The fixed main contact of a circuit breaker pole has to grip a moving contact ring of 90 mm diameter and carry 2000 A, and 31.5 kA in a fault. It hangs from a flat flange, 132 mm across, with a centring spigot 93.9 mm in diameter and 4 mm high and six 6.6 mm holes on a 117 mm circle; measured down from that flange, the ring's full diameter begins at 93 mm when closed, and contact must end after 18 mm of opening travel. Two garter springs with a 7 mm coil and 69 N of tension supply the contact force, a shield of 134 mm bore surrounds the part and closes in 116.5 mm below the flange, the ring moves at up to about 3 m/s in SF6, and 1200 are needed a year.

Many light contacts share the current better than a few heavy ones, so the cage has 24 fingers sawn from one turned tube. There are no joints between finger and flange to heat up. CuCr1Zr conducts well and keeps its strength when warm; the contact faces are silvered.

Each finger touches the ring on a narrow land of 90 mm bore that ends 111 mm below the flange, which is 93 + 18. From there the bore widens to 94 mm at the tip, to lead the ring back in.

The 1 mm slits leave the fingers free over about 80 mm, and their wall is only 3.5 mm, so they yield easily. The garters lie in shallow grooves close to the land and press each finger inward with 2 × 69 N × 2π / 24 = 36 N, of which about 33 N reach the ring.

The smallest section, at the upper groove, is 770 mm², or 2.6 A/mm² at 2000 A. The 10 mm flange has six 6.6 mm holes to match its neighbour.

The part in FreeCAD (millimetres):

```python
"""Finger cage. The fixed main contact: fingers sawn from one tube, which two garters press on with 33 N each. Six screws on spring washers clamp its silvered flange.
z = 0 lies at the fingers' tips and z points up; the flange's upper face, from which the cage hangs, is at z = 115."""

import FreeCAD as App
import Part
from FreeCAD import Vector
from math import cos, radians, sin, sqrt


def polar(radius, angle, about=(0, 0)):
    return about[0] + radius * cos(radians(angle)), about[1] + radius * sin(radians(angle))


def across(width, middle=0):
    return middle - width / 2, middle + width / 2


def circle_of(count, diameter, start=0):
    return [polar(diameter / 2, start + 360 * k / count) for k in range(count)]


CONTACT_D = 90
FINGER_Z, FINGERS, FINGER_L, FINGER_D, FINGER_BORE = 1440, 24, 62, 101, 94
CAGE_FLANGE_D = 132
CAGE_FLANGE_T = 10
CAGE_SCREWS = circle_of(6, 117)
SLIT_W, SLIT_SAW = 1, 63
FINGER_GARTER = (99.5, 7)
FINGER_GARTER_Z = (6, 14.5)
FIXED_Z = 1565
CAGE_L = FIXED_Z - CAGE_FLANGE_T - FINGER_Z


def section(*corners):
    """Half the section of a round piece, as (radius, z)."""
    points = [Vector(x, 0, z) for x, z in corners]
    return Part.Face(Part.makePolygon(points + points[:1]))


def level(points, z):
    return [Vector(x, y, z) for x, y in points]


def drill(diameter, depth, *places):
    return [Part.makeCylinder(diameter / 2, depth, place, Vector(0, 0, -1)) for place in places]


def groove(radius, floor, start, end):
    """The outline of a square groove, from a face of that radius to the diameter of its floor."""
    return [(radius, start), (floor / 2, start), (floor / 2, end), (radius, end)]


def garter_grooves(radius, heights, seat, coil):
    """The coil lies on the floor, between the two edges."""
    depth = radius - seat / 2
    width = round(2 * sqrt(depth * (coil - depth)) + 0.2, 1)
    return [corner for z in heights for corner in groove(radius, seat, *across(width, z))]


SLIT_SAW_AT = (CONTACT_D + SLIT_SAW) / 2 - 3

r, back, bore, neck = CONTACT_D / 2, FINGER_D / 2, FINGER_BORE / 2, CAGE_L - CAGE_FLANGE_T
axis = Vector(0, 0, 1)

cage = section((bore, 0), (back - 1.5, 0), (back, 1.5), *garter_grooves(back, FINGER_GARTER_Z, *FINGER_GARTER), (back, neck),
               (CAGE_FLANGE_D / 2, neck), (CAGE_FLANGE_D / 2, CAGE_L), (bore, CAGE_L), (bore, 12), (r, 8), (r, 4)).revolve(Vector(), axis, 360)

# The corner between the fingers' back and the flange
corner = [e for e in cage.Edges if isinstance(e.Curve, Part.Circle)
          and abs(e.Curve.Radius - back) < 1e-4 and abs(e.Curve.Center.z - neck) < 1e-4]
cage = cage.makeFillet(0.8, corner)

# The quarter of the saw that meets the fingers, and its way in from below
inner, y = SLIT_SAW_AT - SLIT_SAW / 2, -SLIT_W / 2
x, z = polar(SLIT_SAW / 2, 135, (SLIT_SAW_AT, FINGER_L))
start, end = Vector(inner, y, FINGER_L), Vector(SLIT_SAW_AT, y, FINGER_L + SLIT_SAW / 2)
arc = Part.Arc(start, Vector(x, y, z), end).toShape()
sides = Part.makePolygon([end, Vector(SLIT_SAW_AT, y, -1), Vector(inner, y, -1), start])
slit = Part.Face(Part.Wire([arc] + sides.Edges)).extrude(Vector(0, SLIT_W, 0))

cage = cage.cut([slit.rotated(Vector(), axis, 360 * k / FINGERS) for k in range(FINGERS)])
result = cage.cut(drill(6.6, CAGE_FLANGE_T, *level(CAGE_SCREWS, CAGE_L)))
Part.show(result)
```
